- Four legs carry a mixer's shaking tray on rubber mounts; 4,000 are made a year.
- Heights are from the top of a toothed earth tag, 20 mm across and 1 mm thick, that lies on the mount. The tray's underside is at 45 mm.
- An M6 screw comes down through the tray's 3 mm floor and the tag into the mount's thread.
- Between 16 and 19 mm the leg passes a 36 mm hole in the housing. It circles there at 2 mm radius, up to 3,000 rpm, and must never touch.
- The mount, 30 mm high and 45 N/mm in shear, is always sheared by 2 mm, so it pulls the leg sideways with 90 N, acting at half the mount's height, in a direction that turns with the orbit.
- Ware and clamp press down with 72 / 4 = 18 N a leg.
- The tray is earthed through the legs. It is of aluminium, painted black.
- Every gram moves with the tray, at 197 m/s². Spills and 70% ethanol reach the surface.

The 90 N acts 45 + 1 + 15 = 61 mm below the tray and bends the joint there with 90 x 61 = 5,490 N mm. A plain sleeve, drawn tight between tray and mount by one long screw, takes this on its end faces. At 20 mm outside and 6.6 mm inside, the upper face stays closed once the screw pulls about 2.1 kN, which an M6 does easily.

The same 20 mm leaves 18 - 10 - 2 = 6 mm free all round in the housing's hole, and covers the earth tag exactly.

Aluminium keeps the moving mass down. A leg weighs 34 g; in steel, four would add 0.26 kg, or 0.26 x 197 = 51 N to balance at top speed. It also conducts, so the end faces are left bare to carry the earth from the tag to the tray. Paint under the upper face would break that path, so the tray's underside must be masked over a 20 mm round at each leg when it is painted.

The leg is turned from bar, drilled through and cut to 45 mm, with 0.5 mm chamfers on the outer edges.

The model, in OpenSCAD:

```openscad
// Leg.

$fn = 96;

CLEAR = [[3, 3.4], [4, 4.5], [5, 5.5], [6, 6.6], [10, 11]];
EDGE = 0.5;  // chamfer on turned pieces
FOOT_H = 10;
BASE_T = 6;
DECK = FOOT_H + BASE_T;
CHASSIS_T = 6;
STAND_H = 35;
LEG_D = 20;
MOUNT_H = 30;
TAG_T = 1;
TRAY_Z = 133;
CHASSIS_Z = DECK + STAND_H;
CHASSIS_TOP = CHASSIS_Z + CHASSIS_T;
LEG_Z = CHASSIS_TOP + MOUNT_H + TAG_T;
LEG_L = TRAY_Z - LEG_Z;
outside = LEG_D;
bore = lookup(6, CLEAR);
length = LEG_L;

module sleeve() {
    rotate_extrude()
        polygon([
            [bore / 2, 0],
            [outside / 2 - EDGE, 0],
            [outside / 2, EDGE],
            [outside / 2, length - EDGE],
            [outside / 2 - EDGE, length],
            [bore / 2, length]
        ]);
}

sleeve();
```
